This is the link between the roll drive and the wrist fork of a 6 kg robot arm, and its two end faces are 166.5 mm apart. At the drive end it meets a Ø122 steel flange with an Ø83.96 × 3 spigot, on which screw heads stand up to 8 mm above the joint face. At the wrist end it meets a Ø125 flange with an Ø61.96 × 3 spigot. Both have twelve M5 threads on a 110 circle, at 21°, 45° and 69° in each quarter, and a slot for a Ø5 dowel at 0° and radius 55. The gauge that sets the roll joint's zero needs a reamed Ø3 hole, 5 deep, in the rim of the link's drive end, 10 mm from the end face and 90° clockwise from the dowel as seen from the wrist. It bears at most 600 N m of bending and 56 N m of twist. Cables twist along its middle. The robot does 300 a year, each with one such link, in dusty workshops.

Weight out here loads every joint behind it, so the link is A356, sand-cast on its side round a straight core and then turned at both ends.

The tube is Ø66 with an Ø52 bore for the cables. Without its ribs it has a section modulus of 17,350 mm³, so 600 N m gives 35 MPa. Four ribs, about 8 mm thick, stiffen it and brace the flanges.

The flanges are Ø125, 20 and 18 mm thick. Bending pulls the worst screw with 4 × 600 / (12 × 0.11) = 1.8 kN, which an M5 bears easily. The ribs stop at radius 50 and lie between the screw groups, so the heads can sit on turned faces outside radius 50.4.

At the drive end an Ø84 recess, 9.5 deep, takes the spigot and leaves 1.5 mm over the screw heads. An Ø62 recess centres the wrist.

The part in CadQuery (millimetres):

```python
"""Forearm tube."""

import math
import cadquery as cq

DRAFT = 1  # degrees, on sand-cast walls
STOCK = 3  # on cast faces that are machined
LEAD_IN = 0.5  # chamfer at seats and spigots
DRILL_POINT, JIG_POINT = 140, 118  # degrees, on the mill and in the jig
ZERO_HOLE = (3, 5)  # a reamed hole on each side of a joint takes the two pins of the gauge that sets its zero
CLEAR = {5: 5.5}


def polar(d, count, first=0):
    return [(d / 2 * math.cos(a), d / 2 * math.sin(a)) for a in (math.radians(first + 360 * k / count) for k in range(count))]


RIB_T = 8
SPIGOT_L = 3
TRANSITION_SPIGOT = 84
TRANSITION_WELL = 9.5
TUBE_DOWEL = (55, 0)
TUBE_X, TUBE_D, TUBE_BORE, TUBE_SPIGOT = (169.5, 336), 66, 52, 62
TUBE_FLANGE_D, TUBE_FLANGE_T, TUBE_RIB_R = 125, (20, 18), 50
RIB_H = 30  # ribs, from their backs
TUBE_SCREWS = [p for first in (21, 45, 69) for p in polar(110, 4, first)]

TUBE_L = TUBE_X[1] - TUBE_X[0]
TUBE_WAIST = (TUBE_RIB_R + 0.4, TUBE_FLANGE_T[0], TUBE_L - TUBE_FLANGE_T[1])  # the screw heads' seats are turned down to this radius


def reamed(d, depth, point=DRILL_POINT):
    """A reamed hole that goes down from the origin, with its drill point."""
    tip = d / 2 / math.tan(math.radians(point / 2))
    return (
        cq.Workplane("XZ")
        .polyline([(0, 1), (d / 2, 1), (d / 2, -depth), (0, -depth - tip)])
        .close()
        .revolve(360, (0, 0, 0), (0, 1, 0))
    )


def cast_flange(u0, u1):
    """A slab between u0 and u1 along z, with draft both ways from its parting."""
    return (
        cq.Workplane("ZX")
        .center((u0 + u1) / 2, 0)
        .rect(u1 - u0, TUBE_FLANGE_D + 4)
        .extrude(TUBE_FLANGE_D / 2 + 2, both=True, taper=DRAFT)
    )


def tube_body():
    r, (waist, back, front) = TUBE_D / 2, TUBE_WAIST
    body = (
        cq.Workplane("XZ")
        .moveTo(0, 0)
        .lineTo(waist - 5, 0)
        .lineTo(waist - 5, back + 1)
        .lineTo(r + 6, back + 1)
        .tangentArcPoint((r, back + 7), relative=False)
        .lineTo(r, front - 7)
        .tangentArcPoint((r + 6, front - 1), relative=False)
        .lineTo(waist - 5, front - 1)
        .lineTo(waist - 5, TUBE_L)
        .lineTo(0, TUBE_L)
        .close()
        .revolve(360, (0, 0, 0), (0, 1, 0))
    )
    for u0, u1 in ((-STOCK, back + 2.7), (front - 2.7, TUBE_L + STOCK)):
        body = body.union(cast_flange(u0, u1))
    rib = (
        cq.Workplane("YZ", origin=(TUBE_RIB_R - RIB_H, 0, (back + front) / 2))
        .rect(RIB_T + 1, front - back + 12)
        .extrude(RIB_H, taper=DRAFT)
        .faces(">X")
        .edges()
        .fillet(2.5)
    )
    for k in range(4):
        body = body.union(rib.rotate((0, 0, 0), (0, 0, 1), 90 * k))
    return body


flange, (waist, back, front) = TUBE_FLANGE_D / 2, TUBE_WAIST
bore, seat, well = TUBE_BORE / 2, TUBE_SPIGOT / 2, TRANSITION_SPIGOT / 2
seat_floor = TUBE_L - SPIGOT_L - 1
finished = (
    cq.Workplane("XZ")
    .polyline([
        (well + LEAD_IN, 0),
        (flange - LEAD_IN, 0),
        (flange, LEAD_IN),
        (flange, back),
        (waist, back),
        (waist, front),
        (flange, front),
        (flange, TUBE_L - LEAD_IN),
        (flange - LEAD_IN, TUBE_L),
        (seat + LEAD_IN, TUBE_L),
        (seat, TUBE_L - LEAD_IN),
        (seat, seat_floor),
        (bore, seat_floor),
        (bore, TRANSITION_WELL),
        (well, TRANSITION_WELL),
        (well, LEAD_IN),
    ])
    .close()
    .revolve(360, (0, 0, 0), (0, 1, 0))
)

screws = cq.Workplane("XY", origin=(0, 0, -1)).pushPoints(TUBE_SCREWS).circle(CLEAR[5] / 2).extrude(TUBE_L + 2)
pin = reamed(5, 10)
zero = reamed(*ZERO_HOLE, point=JIG_POINT)

tube = (
    tube_body()
    .intersect(finished)
    .cut(screws)
    .cut(pin.rotate((0, 0, 0), (1, 0, 0), 180).translate((*TUBE_DOWEL, 0)))
    .cut(pin.translate((*TUBE_DOWEL, TUBE_L)))
    .cut(zero.rotate((0, 0, 0), (1, 0, 0), 90).translate((0, -flange, TUBE_FLANGE_T[0] / 2)))
)

result = tube
```
